- Joins a hand lever to the feed shaft of a mortising machine, and lets the user reset the lever's angle in steps of 60 degrees or finer, without tools.
- Datum: outer face of the shaft's flange, measured outwards along the shaft.
- Shaft: 19.95 mm, ending at 61 mm under a 32 mm washer. A hardened cross pin, 8 x 40 mm, sits at 7 mm.
- A coil spring, 26 mm outside, pushes the hub inwards from that washer.
- Lever: 17.97 mm round end, square to the shaft, axis at 25 mm; its foot stops 11 mm from the shaft's axis. A 5 x 28 mm spring pin, parallel to the shaft, crosses it 25 mm from that axis.
- Torque: 300 N at 330 mm = 99 Nm, either way.
- Dusty, handled daily. 3,000 a year.

The cross pin can serve as the clutch's driving half, so the hub needs only slots. Three slots milled right across its inner face give six positions, 60 degrees apart. They are 8.2 mm wide and 9 mm deep, and a cutter runs straight through each.

At 99 Nm each end of the pin pushes with about 99 / (2 x 0.015) = 3.3 kN. The round pin meets the slot's flat wall along a line about 10 mm long, so wear there is to be tested. The hub is C45 steel, turned from bar and blackened.

It is 49 mm long, which leaves 10 mm of pull before it meets the washer. The pin is then 1 mm clear of the slots. A cup of 28 x 15 mm holds the spring.

The 64 mm body gives the lever a socket 21 mm deep. That body is 28 mm wide, so the spring pin fills its hole from face to face.

The model, in FreeCAD:

```python
"""Lever hub. z runs outwards along the shaft, from the hub's inner face, which lies 2 mm outside the flange's outer face.

HUB_Y and LEVER_Y count from the machine's middle plane, 70 mm inside that flange face.
"""

import FreeCAD as App
import Part
from FreeCAD import Vector

LEVER_D = 18
LEVER_Y = 95
SHAFT_D = 20
HUB_D, HUB_Y, HUB_L, HUB_CUP_D, HUB_CUP = 64, 72, 49, 28, 15
HUB_DOG_D, HUB_DOG_L, HUB_TAIL_D, HUB_TAIL_L = 44, 10, 34, 11
SLOT_W = 8.2
SLOT_DEPTH = 9
SLOTS = 3
LEVER_FOOT = 11
ROLL_D = 5
ROLL_AT = 25


def hub_profile():
    r, dog, tail, step = HUB_D / 2, HUB_DOG_D / 2, HUB_TAIL_D / 2, HUB_L - HUB_TAIL_L
    return [(dog - 1, 0), (dog, 1), (dog, HUB_DOG_L), (r - 1, HUB_DOG_L), (r, HUB_DOG_L + 1), (r, step - 1), (r - 1, step), (tail, step), (tail, HUB_L - 0.5), (tail - 0.5, HUB_L)]


profile = [(SHAFT_D / 2, 0), *hub_profile(), (HUB_CUP_D / 2, HUB_L), (HUB_CUP_D / 2, HUB_L - HUB_CUP), (SHAFT_D / 2, HUB_L - HUB_CUP)]
points = [Vector(x, 0, z) for x, z in profile]
hub = Part.Face(Part.makePolygon(points + points[:1])).revolve(Vector(0, 0, 0), Vector(0, 0, 1), 360)

slot = Part.makeBox(HUB_D, SLOT_W, SLOT_DEPTH, Vector(-HUB_D / 2, -SLOT_W / 2, 0))
for i in range(SLOTS):
    hub = hub.cut(slot.rotated(Vector(0, 0, 0), Vector(0, 0, 1), i * 180 / SLOTS))

lever_bore = Part.makeCylinder(LEVER_D / 2, HUB_D, Vector(0, LEVER_FOOT, LEVER_Y - HUB_Y), Vector(0, 1, 0))
roll_bore = Part.makeCylinder(ROLL_D / 2, HUB_L, Vector(0, ROLL_AT, 0))

result = hub.cut(lever_bore).cut(roll_bore).removeSplitter()
Part.show(result)
```
